- Needed: 400 a year, for the side frames of a steel workbench.
- It ties a front leg to a rear leg near the floor, so that they can't spread.
- The legs are mild steel tubes, 50.8 mm square with a 1.5 mm wall. Their facing sides are 398.4 mm apart.
- Its axis lies 56 mm above the floor, on the legs' centre plane.
- Both ends are welded all round to the unbroken faces of the legs.
- Someone may stand on it: 800 N at mid-length.
- Dry indoor use; the frame is coated after welding.

Welding to thin mild steel legs calls for the same steel and a similar wall, so the stretcher is sawn from 50.8 mm square tube with a 1.5 mm wall. It is 398.4 mm long and finishes flush with the legs on both sides.

An 800 N foot at mid-length gives 800 × 398.4 / 4 = 80 N m if the ends are taken as hinged. Over the tube's 4.6 cm³ that is 17 MPa, so nothing heavier is needed. The underside stays 30.6 mm above the floor.

The all-round welds close both ends, and the air trapped inside would expand and blow through the last of the molten weld. A 4 mm vent in one wall at mid-length lets it out. It is drilled in the underside, where it isn't seen and dirt doesn't fall in.

The model, in build123d:

```python
"""Side stretcher, lying along y. The origin is on its axis at mid-length, 56 mm above the floor, and z points up."""

import math
from collections import namedtuple
from build123d import *

UP = (0, 0, 1)
RIGHT = (1, 0, 0)
BACK = (0, 1, 0)
ON = (Align.CENTER, Align.CENTER, Align.MIN)
TAP_DRILL = {2.5: 2.05, 3: 2.5, 4: 3.3, 5: 4.2, 6: 5, 8: 6.8, 16: 15}
DRILL_POINT = 118
TUBE = 50.8
TUBE_R = 3
TUBE_WALL = 1.5
FRAME_D = 500
SPAN_Y = FRAME_D - 2 * TUBE
Drilling = namedtuple("Drilling", "at along d depth end thread sink", defaults=("through", 0, 0))
SIDE_STRETCHER_HOLES = [Drilling((0, 0, -TUBE / 2), UP, 4, TUBE_WALL)]  # vent for welding


def at(x, y, z, up=UP, along=None):
    """A place, with the piece's z toward up and its x toward along."""
    return Location(Plane((x, y, z), along or (BACK if abs(up[0]) > 0.9 else RIGHT), up))


def drill(holes):
    """Cuts drilled and tapped holes into the piece that is being built."""
    for hole in holes:
        core = TAP_DRILL[hole.d] if hole.thread else hole.d
        with Locations(at(*hole.at, hole.along)):
            Cylinder(core / 2, hole.depth, align=ON, mode=Mode.SUBTRACT)
            if hole.thread:
                Cylinder(hole.d / 2, hole.thread, align=ON, mode=Mode.SUBTRACT)
            if hole.sink:
                Cone(hole.sink / 2, 0, hole.sink / 2, align=ON, mode=Mode.SUBTRACT)
            if hole.end == "point":
                with Locations((0, 0, hole.depth)):
                    Cone(core / 2, 0, core / 2 / math.tan(math.radians(DRILL_POINT / 2)), align=ON, mode=Mode.SUBTRACT)


def tube_section(plane, size):
    with BuildSketch(plane) as section:
        RectangleRounded(size, size, TUBE_R)
        RectangleRounded(size - 2 * TUBE_WALL, size - 2 * TUBE_WALL, TUBE_R - TUBE_WALL, mode=Mode.SUBTRACT)
    return section.sketch


with BuildPart() as stretcher:
    extrude(tube_section(Plane.XZ, TUBE), amount=SPAN_Y / 2, both=True)
    drill(SIDE_STRETCHER_HOLES)

result = stretcher.part
```
